- Five horizontal members in the welded frame of a measuring cell: front and back at the bottom, front and back at mid height, and back at the top.
- Each is welded between two 50.8 mm square tubes, mostly posts, whose faces are 939.2 mm apart.
- M6 screw places, from the rail's middle: panels and skins at ±386 on the outer side; floor pan on top at ±300; deck on top at −300, −42 and 300; fan box underneath at −360, 60 and 360; hose clamp on the inner side of the mid back rail at 154 and 206.
- The mid rails carry two cross members at −350 and −130, with a robot arm on them. Worst load on one rail: 1,300 N down at −130 with 1,020 N up at −350.
- The inside can't be reached after welding.
- Coated, indoors.
- 1,000 a year.

With no reach inside for nuts, the wall must take the threads. Square tube of 50.8 mm with a 6.35 mm wall gives M6 six full turns, and it meets its neighbours flush.

Strength then isn't the question. With hinged ends the far post would carry 340 N, and 0.6 m of lever makes that 204 N m. A section modulus of 13,900 mm³ turns it into 15 MPa, and the sag stays under 0.2 mm.

I could make a separate rail for each place, each with only its own holes. Instead all five are the same: sawn to 939.2 mm, with all twelve holes drilled and tapped in one jig. The side holes at ±386 are on both faces, so front and back rails need no mirror version. The unused threads stay open, and nobody can weld in the wrong rail.

The model, in FreeCAD:

```python
"""Long rail."""

import FreeCAD as App
import Part
from FreeCAD import Vector

PITCH = {6: 1}
ANCHOR_X = 420
ANCHOR_BOLTS = 52
TUBE, TUBE_WALL = 50.8, 6.35
HALF = TUBE / 2
X1, X2 = -255, 735  # the posts: side cabinet, table bay
LENGTH = X2 - X1 - TUBE
PANEL_X = (X1 + X2) / 2  # the middle of the front panel
FAN_BOX_SCREWS = [PANEL_X + x for x in (-360, 60, 360)]


def through(m, thickness):
    """How deep a tap runs to cut a full thread through a wall."""
    return thickness + 2 * PITCH[m] + 0.2


def bar(width, radius):
    """A square bar along x with rounded long edges."""
    box = Part.makeBox(LENGTH, width, width, Vector(-LENGTH / 2, -width / 2, -width / 2))
    return box.makeFillet(radius, [e for e in box.Edges if e.Length > width + 1])


def tapped(m, x, outward):
    """A tapped hole through the wall that faces outward."""
    depth = through(m, TUBE_WALL)
    return Part.makeCylinder(m / 2, depth, Vector(x, 0, 0) + outward * (HALF - depth), outward)


sides = [-386, 386]
top = [-300, -42, 300]
under = [x - PANEL_X for x in FAN_BOX_SCREWS]
anchor = [ANCHOR_X - PANEL_X + side * ANCHOR_BOLTS / 2 for side in (-1, 1)]

faces = {
    "front": (Vector(0, -1, 0), sides + anchor),
    "back": (Vector(0, 1, 0), sides),
    "top": (Vector(0, 0, 1), top),
    "underside": (Vector(0, 0, -1), under),
}

tube = bar(TUBE, TUBE_WALL + 1).cut(bar(TUBE - 2 * TUBE_WALL, 1))
panel_screws = [tapped(6, x, outward) for outward, points in faces.values() for x in points]

result = tube.cut(panel_screws)
Part.show(result)
```
